This link joins a robot's upper arm to its forearm. Datum: the elbow axis, midway between two ears 104 mm apart. On the near side, a reducer's output, 66 mm across with eight M6 threads and a 6 mm pin on a 46 mm circle, ends 20 mm from the middle; a seal of 100 mm outside diameter, on the reducer's 85 mm body, closes the joint. On the far side, a 60 × 78 × 10 bearing supports it, and a cable bundle enters through its centre.

The forearm's roll axis crosses at right angles, 80 mm higher. Its drive has a 70 mm flange, which seats 81 mm ahead and is held by eight M3 screws on a 62 mm circle, and a 54 mm motor behind that. A second 60 × 78 × 10 bearing lies from 130 to 140 mm ahead, and the forearm begins at 143.5 mm. The motor's plugs must be reachable from the rear. Peak torque is 157 N m at the elbow. Forty a year, in coolant mist.

Two crossing drives and a cable way call for a hollow body. At 40 a year, that is a sand casting in A356 with 6 mm walls, milled at its seats. The mould parts on the middle plane, and both halves have 1.5 degrees of draft.

Round bosses reach 50 mm to each side and leave 2 mm to each ear. The near one takes the seal and the reducer's output, which is screwed to a 7 mm web: 157/0.023/8 = 850 N per screw. The far one holds the bearing.

The roll drive goes in from the front. The nose is bored 78 mm for the bearing, then 73 mm so that the drive's flange passes, then 70.05 mm to centre it. All three are cut from one side, so drive and bearing share an axis. A 60 mm opening at the rear reaches the plugs and takes a cap on three M4 screws.

The heavy bosses are hard to feed through thin walls, so the first castings are to be radiographed.

The part in CadQuery (millimetres):

```python
"""Elbow. X points ahead, Y up, and Z along the elbow axis (J3) toward the far side; J4 is the forearm's roll axis."""

import math
import cadquery as cq

ELBOW_OFFSET = 80
WALL = 7  # the wall round the elbow axis is 1 mm thicker
DRAFT = 1.5
ARM_TRAY = 62
ELBOW_HALF = 50
ELBOW_BOSS = 60
ELBOW_NOSE = 142
ELBOW_BACK = -72
ELBOW_WALL = 6
ELBOW_ROWS = [(ELBOW_BACK, 8, 124, -46, 46, 3.4), (-45, -16, 137, -48, 48, 3.6), (0, -32, 152, -49, 49, 3.6), (45, -20, 158, -49, 49, 3.4), (72, 10, 157, -49, 49, 3),
              (95, 27, 153, -49, 49, 2.7), (113, 31, 146, -48, 48, 2.4), (130, 32, 131, -47, 47, 2.1), (ELBOW_NOSE, 33, 127, -47, 47, 2)]
ELBOW_LUG = (132, 141, 134, 6)  # the pad for J4's zero mark: from x, to x, top, half width
ELBOW_CAP_SCREWS = [(108, 0), (30, -22), (30, 22)]
ELBOW_HATCH = (68, 30)  # height and radius of the opening under the cap
LARGE = dict(name="Large", d=76, stator=70, stack=36, rotor=44, ball="6806", bearing=(30, 42, 7), front=9, flange=8, shield=8, brake=12, brake_d=68, ring=40, spacer=6, step=4, stub=18,
             bore=26, pipe=(25, 1), seal=(30, 40, 4), pipe_seal=(25, 32, 4), screw=3, pcd=56, lead=6, press=0.045, shrink=0.09)
MEDIUM = dict(name="Medium", d=54, stator=50, stack=16, rotor=30, ball="6804", bearing=(20, 32, 7), front=9, flange=5, shield=8, brake=10, brake_d=50, ring=30, spacer=5, step=4, stub=13,
              bore=17, pipe=(16, 0.5), seal=(20, 28, 4), pipe_seal=(16, 22, 3), screw=3, pcd=42, lead=3.5, press=0.04, shrink=0.08)
SIZE_25 = dict(d=107, flange=10, pcd=96, screws=(0, 8), screw=5, body=85, length=42, out=66, out_pcd=46, out_turns=range(0, 360, 45), out_screw=6, depth=16, web=7, pin=6, pin_turn=22.5, pin_h=4, motor=LARGE)
SIZE_20 = dict(d=70, flange=9, pcd=62, screws=(22.5, 8), screw=3, body=54, length=21, out=45, out_pcd=36, out_turns=range(0, 360, 60), out_screw=4, depth=10, web=8, pin=4, pin_turn=30, pin_h=4, motor=MEDIUM)
SEAT_PLAY = 0.05  # on the diameter of a pilot
PRESS = 0.02
SEAL_25 = (85, 100, 8)
BEARING_6812 = (60, 78, 10)
J3_FACE = -ARM_TRAY
J4_FACE = 95
OUT_PILOT = 2
ZERO_MARK = (3, 2)  # a dimple on each side of a joint; the two stand in line where the axis is at its zero
WASHER = {3: (7, 3.2, 0.5), 4: (9, 4.3, 0.8), 6: (12, 6.4, 1.6), 8: (16, 8.4, 1.6)}
CLEAR = {2: 2.4, 3: 3.4, 4: 4.5, 5: 5.5, 6: 6.6, 8: 9, 10: 11, 12: 13.5, 16: 17.5}


def polar(r, degrees):
    return r * math.cos(math.radians(degrees)), r * math.sin(math.radians(degrees))


def both(v):
    return -v, v


def bore(plane, *steps, lead=0.5):
    """The tool for a stepped hole (diameter, depth), ... that goes down from a plane. lead: a chamfer at its mouth."""
    section, top = [(0, 0), (steps[0][0] / 2 + lead, 0)], lead
    for d, depth in steps:
        section += [(d / 2, -top), (d / 2, -depth)]
        top = depth
    tool = cq.Workplane("XZ").polyline(section + [(0, -top)]).close().revolve(360, (0, 0), (0, 1))
    return tool.val().moved(plane.location)


def post(r, z0, z1, draft=DRAFT):
    """A round boss on the elbow axis that narrows from z0 to z1."""
    height = abs(z1 - z0)
    cone = cq.Solid.makeCone(r, r - height * math.tan(math.radians(draft)), height)
    return cone.moved(cq.Plane((0, 0, z0), (1, 0, 0), (0, 0, z1 - z0)).location)


def section(x, y0, y1, z0, z1, n):
    """A link's outline across X; n: 2 an ellipse, 4 nearly square. Both halves lean in from the parting at z = 0."""
    y, half, edges = (y0 + y1) / 2, (y1 - y0) / 2, []
    for high in (z1, z0):
        lean = math.tan(math.radians(DRAFT)) * abs(high)
        turns = [k * math.pi / 400 for k in range(401)]
        rise = [abs(math.sin(t)) ** (2 / n) if 0 < k < 400 else 0 for k, t in enumerate(turns)]
        fine = [cq.Vector(x, y + (half - lean * r) * math.copysign(abs(math.cos(t)) ** (2 / n), math.cos(t)), high * r) for t, r in zip(turns, rise)]
        run = [0]
        for a, b in zip(fine, fine[1:]):
            run.append(run[-1] + (b - a).Length)
        points = [fine[0]]
        for k in range(1, 12):
            s = run[-1] * k / 12
            i = sum(r <= s for r in run) - 1
            points.append(fine[i] + (fine[i + 1] - fine[i]) * ((s - run[i]) / (run[i + 1] - run[i])))
        points.append(fine[-1])
        ways = [cq.Vector(0, -lean, way * high).normalized() * (run[-1] / 12) for way in (1, -1)]
        edges.append(cq.Edge.makeSpline(points, tangents=ways, parameters=[float(k) for k in range(13)], scale=False))
    return cq.Wire.assembleEdges(edges)


def body(rows, wall=0.0, count=14):
    """A smooth solid along X through rows (x, y0, y1, z0, z1, n), or the room inside it."""
    steps = [math.hypot(b[0] - a[0], max(abs(v - u) for u, v in zip(a[1:5], b[1:5]))) for a, b in zip(rows, rows[1:])]
    rates = [[(v - u) / h for u, v in zip(a, b)] for a, b, h in zip(rows, rows[1:], steps)]
    slopes = [rates[0], *([2 * p * q / (p + q) if p * q > 0 else 0 for p, q in zip(a, b)] for a, b in zip(rates, rates[1:])), rates[-1]]
    rows = [(r[0], *(r[i] + wall * math.hypot(1, s[i] / s[0]) * (1 if i % 2 else -1) for i in range(1, 5)), r[5]) for r, s in zip(rows, slopes)]
    wires = []
    for i in range(count):
        s, k = i * sum(steps) / (count - 1), 0
        while k < len(steps) - 1 and s > steps[k]:
            s, k = s - steps[k], k + 1
        t, h = s / steps[k], steps[k]
        wires.append(section(*[(1 + 2 * t) * (1 - t) ** 2 * a + t * (1 - t) ** 2 * h * p + t * t * (3 - 2 * t) * b + t * t * (t - 1) * h * q for a, b, p, q in zip(rows[k], rows[k + 1], slopes[k], slopes[k + 1])]))
    return cq.Workplane(obj=cq.Solid.makeLoft(wires))


def elbow_skin():
    x0, x1, top, half = ELBOW_LUG
    corners = [(x0 - 6, top - 11), (x1, top - 11), (x1, top), (x0, top), (x0 - 6, top - 11)]
    lug = cq.Sketch().polygon(corners).vertices(">Y").fillet(2)
    skin = body(ELBOW_ROWS)
    for side in both(ELBOW_HALF):
        skin = skin.union(post(ELBOW_BOSS, 0, side))
    return skin.union(cq.Workplane("XY").placeSketch(lug).extrude(half, both=True, taper=DRAFT))


J3_OUT = J3_FACE + SIZE_25["length"]
ELBOW_POCKET = J4_FACE - SIZE_20["flange"] - MEDIUM["flange"]


def elbow_room():
    """The room inside the elbow. Over the J4 drive's seat it reaches on into the hump."""
    near, far = J3_OUT + SIZE_25["web"] + 1.5, ELBOW_HALF - BEARING_6812[2] - 6
    wall, shelf = ELBOW_POCKET - 11, ELBOW_OFFSET + 43
    side = (
        cq.Workplane("XY")
        .moveTo(ELBOW_BACK + 8, -60)
        .lineTo(wall, -60)
        .lineTo(wall, shelf - 5)
        .tangentArcPoint((5, 5))
        .lineTo(108 - 5, shelf)
        .tangentArcPoint((5, 5))
        .lineTo(108, 200)
        .lineTo(ELBOW_BACK + 8, 200)
        .close()
        .extrude(60, both=True)
    )
    hub = (
        cq.Workplane("XY", origin=(0, 0, near + 1))
        .circle(ELBOW_BOSS - WALL - 1)
        .extrude(far - near - 2)
        .edges("%CIRCLE")
        .chamfer(3)
    )
    return (
        body(ELBOW_ROWS, ELBOW_WALL)
        .intersect(side)
        .cut(post(56, -ELBOW_HALF, near))
        .cut(post(48, ELBOW_HALF, far))
        .union(hub)
        .union(cq.Workplane("XY", origin=(0, 0, near)).circle(40).extrude(far - near))
    )


part = elbow_skin().cut(elbow_room())

# J3: the reducer's side and the bearing's side
depth = J3_OUT + ELBOW_HALF
near_side = cq.Plane((0, 0, -ELBOW_HALF), (1, 0, 0), (0, 0, -1))
far_side = cq.Plane((0, 0, ELBOW_HALF), (1, 0, 0), (0, 0, 1))
part = part.cut(bore(near_side, (SEAL_25[1], SEAL_25[2]), (SIZE_25["body"] + 4, depth - OUT_PILOT), (SIZE_25["out"] + SEAT_PLAY, depth)))
part = part.cut(bore(far_side, (BEARING_6812[1] - PRESS, BEARING_6812[2]), (73, 18)))

# the web on the J3 reducer's output: pin, screws with room for their washers, and the way through
spot = 2
output = cq.Workplane("XY", origin=(0, 0, J3_OUT))
web = cq.Workplane("XY", origin=(0, 0, J3_OUT + SIZE_25["web"]))
output_pin = polar(SIZE_25["out_pcd"] / 2, SIZE_25["pin_turn"])
output_holes = [polar(SIZE_25["out_pcd"] / 2, turn) for turn in SIZE_25["out_turns"]]
part = (
    part.cut(output.pushPoints([output_pin]).circle(SIZE_25["pin"] / 2).extrude(SIZE_25["pin_h"] + 1))
    .cut(web.pushPoints(output_holes).circle((WASHER[SIZE_25["out_screw"]][0] + 1) / 2).extrude(spot))
    .cut(web.pushPoints(output_holes).circle(CLEAR[SIZE_25["out_screw"]] / 2).extrude(-SIZE_25["web"] - 1))
    .cut(web.workplane(offset=4).circle(24 / 2).extrude(-SIZE_25["web"] - 5))
)

# J4: the bearing's seat in the nose, and behind it the drive's pocket
depth = ELBOW_NOSE - J4_FACE - 2
pocket = ELBOW_NOSE - depth - ELBOW_POCKET
nose = cq.Plane((ELBOW_NOSE, ELBOW_OFFSET, 0), (0, 1, 0), (1, 0, 0))
seat = cq.Plane((ELBOW_NOSE - depth, ELBOW_OFFSET, 0), (0, 1, 0), (1, 0, 0))
part = part.cut(bore(nose, (BEARING_6812[1] - PRESS, BEARING_6812[2] + 2), (73, depth)))
part = part.cut(bore(seat, (SIZE_20["d"] + SEAT_PLAY, pocket), (SIZE_20["motor"]["d"] + 1, pocket + 11 + 4)))
part = part.cut(
    cq.Workplane("YZ", origin=(ELBOW_POCKET, ELBOW_OFFSET, 0))
    .polarArray(SIZE_20["pcd"] / 2, SIZE_20["screws"][0], 360, SIZE_20["screws"][1])
    .circle(SIZE_20["screw"] / 2)
    .extrude(-12)
)

# the opening under the cap, and the cap's threads
back = cq.Workplane("YZ", origin=(ELBOW_BACK, 0, 0))
part = part.cut(back.pushPoints([(ELBOW_HATCH[0], 0)]).circle(ELBOW_HATCH[1]).extrude(10))
part = part.cut(back.pushPoints(ELBOW_CAP_SCREWS).circle(4 / 2).extrude(9))

# zero marks of J3 and J4
part = part.cut(cq.Workplane("XZ", origin=(0, 0.8 - ELBOW_BOSS, ELBOW_HALF - 6)).circle(ZERO_MARK[0] / 2).extrude(-ZERO_MARK[1]))
part = part.cut(cq.Workplane("XZ", origin=(sum(ELBOW_LUG[:2]) / 2, ELBOW_LUG[2], 0)).circle(ZERO_MARK[0] / 2).extrude(ZERO_MARK[1]))

result = part
```
